The dryer's door, about 3 kg by estimate, turns on two pins along its left edge. This is the lower one. It carries the door's weight, and the fitter must be able to set the door's height with it from below, then lock it.

Measure from the top face of the plastic hinge block. Going down, the block has an 8 mm bore to 22 mm, an M6 thread from there to 36 mm, and then a pocket, open below at 52 mm, for a jam nut 3.2 mm thick. Going up, the door begins after a 2 mm gap. Its hole is 8 mm across and 19.7 mm deep, and ends in a drill point. From this height the door can rise 0.8 mm, until it meets the upper pin's collar, and sink 1.5 mm, until its seal meets the bowl. The front panel's edge passes 4 mm below the block, and the next panel down begins 54 mm below it.

The door's centre lies 162 mm from the hinge line and the pins bear 259 mm apart, so the side load is 3 x 9.81 x 162 / 259 = 18 N. The door swings through at least 100 degrees by hand. Drops of dilute acid reach the hinge. Yearly need: 300.

The pin is both pivot and height screw, so it has two diameters, turned from 316 bar because of the acid.

The upper 40 mm is 7.92 mm across, which leaves 0.08 mm of play in the 8 mm holes. It enters the door by 20 mm, where its chamfered tip meets the cone left by the drill. The door stands on that tip, so its face never rubs on the block.

Below is an M6 tail, 26 mm long. One turn moves the door 1 mm. The shoulder between the two stands 18 mm down in a bore 22 mm deep, so the pin can be screwed down as well as up. The door allows 1.5 mm down and 0.8 mm up.

The tail ends 44 mm below the datum, 4.8 mm past the jam nut. The nut therefore stays fully threaded if the pin is raised by the 0.8 mm that the door allows, and the end stays inside the pocket. A slot 1.2 mm wide and 1.5 mm deep takes the screwdriver. The height is set on the bench, before the front panels go on, or later with this door's panel and the next one down taken off.

The model, in build123d:

```python
"""Lower hinge pin. The door stands on its tip; its slotted M6 tail sets the door's height from below."""

from build123d import *

CUT = Mode.SUBTRACT
DOOR_BOTTOM = -209
HINGE_L = 52
LOWER_HINGE_Y = DOOR_BOTTOM + HINGE_L
LOWER_NOTCH_Y = LOWER_HINGE_Y + 2
PIN_IN_DOOR = 20
PIN_IN_BLOCK = 18
PIN_TAIL = 44


def outline(corners):
    """A sketch through corners (x, y) or (x, y, radius)."""
    with BuildSketch(mode=Mode.PRIVATE) as sketch:
        Polygon(*[corner[:2] for corner in corners], align=None)
        for x, y, *radius in corners:
            if radius:
                fillet(sketch.vertices().sort_by_distance((x, y, 0))[0], radius[0])
    return sketch.sketch


def block(xs, ys, zs, mode=Mode.ADD):
    with Locations((min(xs), min(ys), min(zs))):
        Box(*(abs(b - a) for a, b in (xs, ys, zs)), align=Align.MIN, mode=mode)


def turned(profile, mode=Mode.ADD):
    """Revolves a closed profile of (radius, z) about z."""
    revolve(Plane.XZ * outline(profile), Axis.Z, mode=mode)


tip = LOWER_NOTCH_Y - LOWER_HINGE_Y + PIN_IN_DOOR
with BuildPart() as part:
    turned([(0, -PIN_TAIL), (2.4, -PIN_TAIL), (3, 0.6 - PIN_TAIL), (3, -PIN_IN_BLOCK), (3.96, -PIN_IN_BLOCK), (3.96, tip - 0.5), (3.46, tip), (0, tip)])
    block((-0.6, 0.6), (-3, 3), (-PIN_TAIL, 1.5 - PIN_TAIL), CUT)

result = part.part
```
